A toy robot's wings hang on short arms, one on each side, 200,000 a year in all. Design that arm.

Take the datum midway between its two upright pins: x along the arm, z up.

- Pins at x ±13: diameter 2.5, 9.2 long under a 3.8 x 0.6 head, knurl crests 2.6 over the first 1.9 mm. They go in from above and must stay fast in the arm.
- At each pin sits a lug, of the torso at one end and the wing at the other: 5 thick, centred on z 0, reaching 2.8 beyond the pin, with a free-running eye.
- Room when folded: 3.0 to the torso on one side, 2.9 to the wing on the other, 5.3 above the datum, pin head included, and 4.9 below it.

The arm swings 93 degrees on the torso and the wing 107 on the arm. Both must hold by friction: 3.6 N mm at the torso pin and 1.5 at the wing pin, with a good margin for wear. A child may pull the wing with 67 N.

Friction has to come from this part, as both lugs run free on their pins. Acetal suits it, since its cheeks stay bent for the toy's life and slide well.

Each end is a fork with a 5.2 mm gap and cheeks 2 mm thick. Just beyond the pin each cheek has a pad, and the two pads stand 4.76 mm apart. They pinch the 5 mm lug by 0.12 mm a side. The pads put the rubbing at a known radius, away from the pin.

The arm is 5.6 mm wide and 9.2 mm high, which leaves the pin's head room above. Bores of 2.53 mm let the knurl bite by 0.07 mm, with a lead-in at every outer mouth.

Both ends and both faces are alike. One mould shape therefore serves left and right, and it can't be fitted the wrong way round. The mould parts through the pin axes, and side pins form the bores. Pockets 1.4 mm deep in both flanks leave a 2.8 mm web.

CAD program (build123d, mm):

```python
"""Shell carrier. Origin midway between its two upright pins; it fits either way up and either way round. The cheeks of each fork spring on their lug."""

import math
from build123d import *

WALL = 1.6
DRAFT = 0.6
LEAD_IN = 0.3
COWL_PIN = (1.5, 37.7, 2.3, 0.5, 2.2)
JOINT_PIN = (2, 8.5, 3, 0.6, 1.9)
WING_PIN = (2.5, 9.2, 3.8, 0.6, 1.9)
FORK_PLAY = 0.03
COWL_FORK_D, JOINT_FORK_D, WING_FORK_D = (pin[0] + FORK_PLAY for pin in (COWL_PIN, JOINT_PIN, WING_PIN))
PINCH = 0.12  # each cheek's pad on its lug
CARRIER_L = 26
CARRIER_R = 2.8
CARRIER_H = 9.2
LUG_R = CARRIER_R
LUG_T = 5
CARRIER_FORK = 5.2
CARRIER_PAD = (1.6, 2.3)


def outline(corners, normal):
    """A flat face through corners (point, radius), looking along normal."""
    face = Face(Wire.make_polygon([p for p, _ in corners]))
    for point, radius in corners:
        if radius:
            face = face.fillet_2d(radius[0], [face.vertices().sort_by_distance(point)[0]])
    return face if face.normal_at().dot(Vector(normal)) > 0 else -face


def side_view(y, points):
    """Points (x, z) or (x, z, corner radius), looking along +y."""
    return outline([((p[0], y, p[1]), p[2:]) for p in points], (0, 1, 0))


def plan_view(z, points):
    return outline([((p[0], p[1], z), p[2:]) for p in points], (0, 0, 1))


def disc(centre, axis, d):
    return Face(Wire.make_circle(d / 2, Plane(centre, z_dir=axis.direction)))


def oblong(u0, u1, v0, v1, *radius):
    return [(u0, v0, *radius), (u1, v0, *radius), (u1, v1, *radius), (u0, v1, *radius)]


def both_sides(points):
    """A side outline from its upper half, mirrored about z = 0."""
    return [*points, *((p[0], -p[1], *p[2:]) for p in reversed(points))]


def drafted(face, length, angle=DRAFT):
    """A prism that narrows away from its face; a negative length goes behind the face."""
    way = face.normal_at() * math.copysign(1, length)
    prism = Solid.extrude(face, way * abs(length))
    return prism.draft([f for f in prism.faces() if abs(f.normal_at().dot(way)) < 0.01], Plane(face.center(), z_dir=way), angle)


def countersink(mouth, way, bore):
    """The lead-in of a bore that runs along way from this point."""
    return Solid.make_cone(bore / 2 + 2 * LEAD_IN, bore / 2 - LEAD_IN / 3, 7 * LEAD_IN / 3, Plane(Vector(mouth) - Vector(way) * LEAD_IN, z_dir=way))


half, r = CARRIER_L / 2, CARRIER_R
root, (near, far), gap, pad = half - LUG_R - 0.3, CARRIER_PAD, CARRIER_FORK / 2, LUG_T / 2 - PINCH
cheek = [(root, gap, 0.4), (half + near - 0.4, gap), (half + near, pad), (half + far, pad), (half + r + 0.1, gap + 0.1)]
with BuildPart() as carrier:
    extrude(plan_view(0, oblong(-half - r, half + r, -r, r, r - 0.1)), CARRIER_H / 2, both=True)
    chamfer([e for face in carrier.faces().filter_by(Axis.Z) for e in face.edges()], LEAD_IN)
    for way in (1, -1):
        extrude(side_view(0, [(way * p[0], *p[1:]) for p in both_sides(cheek)]), r, both=True, mode=Mode.SUBTRACT)
        add(drafted(side_view(way * r, oblong(4.9 - half, half - 4.9, WALL - CARRIER_H / 2, CARRIER_H / 2 - WALL, 0.6)), way * (1.4 - r), 2), mode=Mode.SUBTRACT)
        extrude(disc((way * half, 0, 0), Axis.Z, WING_FORK_D), CARRIER_H, both=True, mode=Mode.SUBTRACT)
        for side in (1, -1):
            add(countersink((way * half, 0, side * CARRIER_H / 2), (0, 0, -side), WING_FORK_D), mode=Mode.SUBTRACT)

result = carrier.part
```
